A toy drone's slide-in battery has a case in two halves; this is the lower one. In mm: x from the middle line, y back from the stop in the drone's bay, z from the bay's floor.
- Bay: rails 28.4 apart, 2.5 high.
- Upper half: meets it at z 5.7 on an outline 28 wide, from y 0.2 to 73.7, front corners cut by 0.9. A recess in that half starts 0.55 inside the outline and is 0.4 deep. The joint is permanent and must not open when dropped.
- Pouch cell: 25 x 55 x 9, 19 g; it may come 1 longer and 0.5 wider, and swells. It is glued into this half.
- Protection board: 25 x 13.2 x 0.8, ahead of the cell and walled off from it, underside at z 5.15. Its socket, 7.5 wide at x 6.4, faces forward.
- Hard landings reach 20 g.
- 100,000 a year.

The case has to shut for good round a soft cell, so it is ABS, which welds well by ultrasound, injection moulded.

The side walls are 1.1 mm and the floor 1 mm. Inside width is 28 - 2.2 = 25.8 mm, and the cell's room is 56.5 mm long, so the largest cell of 25.5 x 56 mm still fits. A 1 mm bulkhead parts it from the board.

Corner rests carry the board at z 5.15, which sets the socket's height. The board has 0.3 mm at each end and is not clamped, so the weld's vibration does not load its solder joints directly.

Along the rim runs a step 0.5 mm wide and 0.4 mm high, which enters the other half's recess and lines the two up. A ridge 0.2 mm high on top of it melts first and makes the weld. The step is left out for 8.7 mm under the socket, which reaches out over the front wall. The cut front corners lead the case in between the rails, and a small bevel round the lower edge helps it slide over the bay's floor.

The part in CadQuery (millimetres):

```python
"""Battery tray. x is as in the brief; the brief's y = 0 (the bay's stop) is y = -27.7 here, and its z = 0 (the bay's floor) is z = 13."""

import math
import cadquery as cq

WALL = 1.0
DRAFT = 1.0
FINE = 0.6
SHUT = 3.5
STACK = 0.3
BELLY_Z = 12.0
FLOOR = BELLY_Z + WALL
BOARD_T = 0.8
CELL, CELL_ROOM = (25.0, 55.0, 9.0), 1.5  # a pouch may come 1 longer and 0.5 wider, and swells
PACK_HALF, PACK_FRONT, PACK_BACK, PACK_SEAM, PACK_TOP, PACK_WALL, PACK_NOSE = 14.0, -27.5, 46.0, 18.7, 24.8, 1.1, 0.9
STEP_W, STEP_H, WELD_RIDGE = 0.5, 0.4, 0.2  # step joint of the case, with the ridge that melts into the lid in the ultrasonic weld
BULKHEAD_Y = PACK_BACK - PACK_WALL - CELL[1] - CELL_ROOM  # the cell's side of the wall between cell and board
PACK_REST = (11.2, 1.0)
PACK_BOARD_Z = PACK_SEAM + STEP_H - BOARD_T - 0.15
SOCKET = (7.5, 5.5, 4.0)
SOCKET_X = 6.4


def rect(x0, x1, y0, y1):
    return [(x0, y0), (x1, y0), (x1, y1), (x0, y1)]


def both_sides(half):
    """A whole outline from its +x half."""
    return [*half, *((-x, y) for x, y in reversed(half))]


def inset(outline, by):
    """An anticlockwise outline with its edges moved inward."""
    lines = []
    for p, q in zip(outline, outline[1:] + outline[:1]):
        n = cq.Vector(p[1] - q[1], q[0] - p[0]).normalized()
        lines.append((n.x, n.y, n.x * p[0] + n.y * p[1] + by))
    return [((c * e - b * f) / (a * e - b * d), (a * f - c * d) / (a * e - b * d))
            for (a, b, c), (d, e, f) in zip(lines[-1:] + lines[:-1], lines)]


def block(outline, z0, z1, angle=DRAFT):
    """The outline at z0, drawn to z1 with that draft; a negative draft widens it."""
    end = inset(outline, abs(z1 - z0) * math.tan(math.radians(angle)))
    start = [cq.Vector(x, y, z0) for x, y in outline]
    end = [cq.Vector(x, y, z1) for x, y in end]
    sides = [[start[i - 1], start[i], end[i], end[i - 1]] for i in range(len(start))]
    faces = [cq.Face.makeFromWires(cq.Wire.makePolygon(points, close=True)) for points in (start, end, *sides)]
    return cq.Workplane(obj=cq.Solid.makeSolid(cq.Shell.makeShell(faces)))


def pack_plan(inside=0.0):
    """The case from above, or a line that far inside it."""
    return inset(both_sides([(PACK_HALF - PACK_NOSE, PACK_FRONT), (PACK_HALF, PACK_FRONT + PACK_NOSE), (PACK_HALF, PACK_BACK)]), inside)


def pack_half():
    """The lower half of the battery's case, from the weld seam to its floor, with its share of the bulkhead and of the board's rests."""
    rest_x, rest = PACK_REST
    half, front, back, inner = PACK_HALF - PACK_WALL + 0.3, PACK_FRONT + PACK_WALL, BULKHEAD_Y - WALL, FLOOR + WALL
    case = (
        block(pack_plan(), PACK_SEAM, FLOOR)
        .faces("<Z").edges().chamfer(0.35)
        .cut(block(pack_plan(PACK_WALL), PACK_SEAM, inner))
        .union(block(rect(-half, half, back, BULKHEAD_Y), PACK_SEAM + STEP_H, inner, -FINE))
    )
    for x0, x1 in ((rest_x, half), (-half, -rest_x)):
        for y0, y1 in ((front - 0.1, front + rest), (back - rest, back + 0.1)):
            case = case.union(block(rect(x0, x1, y0, y1), PACK_BOARD_Z, inner, -FINE))
    return case


def pack_ring(outside, inside, z0, z1, angle):
    """A wall round the case between two insets, which thins by that angle on both sides."""
    return block(pack_plan(outside), z0, z1, angle).cut(block(pack_plan(inside), z0, z1, -angle))


def socket_port(z0, z1):
    half = SOCKET[0] / 2 + 2 * STACK
    return block(rect(SOCKET_X - half, SOCKET_X + half, PACK_FRONT - 1, PACK_FRONT + PACK_WALL + 0.2), z0, z1, -SHUT)


def tray_port():
    """The gap in the weld's step under the socket."""
    return socket_port(PACK_SEAM, PACK_TOP)


step, outside = PACK_SEAM + STEP_H, PACK_WALL - STEP_W
tray = (
    pack_half()
    .union(pack_ring(outside, PACK_WALL, PACK_SEAM, step, 0))
    .union(pack_ring(outside, PACK_WALL, step, step + WELD_RIDGE, 45))
    .cut(tray_port())
)

result = tray
```
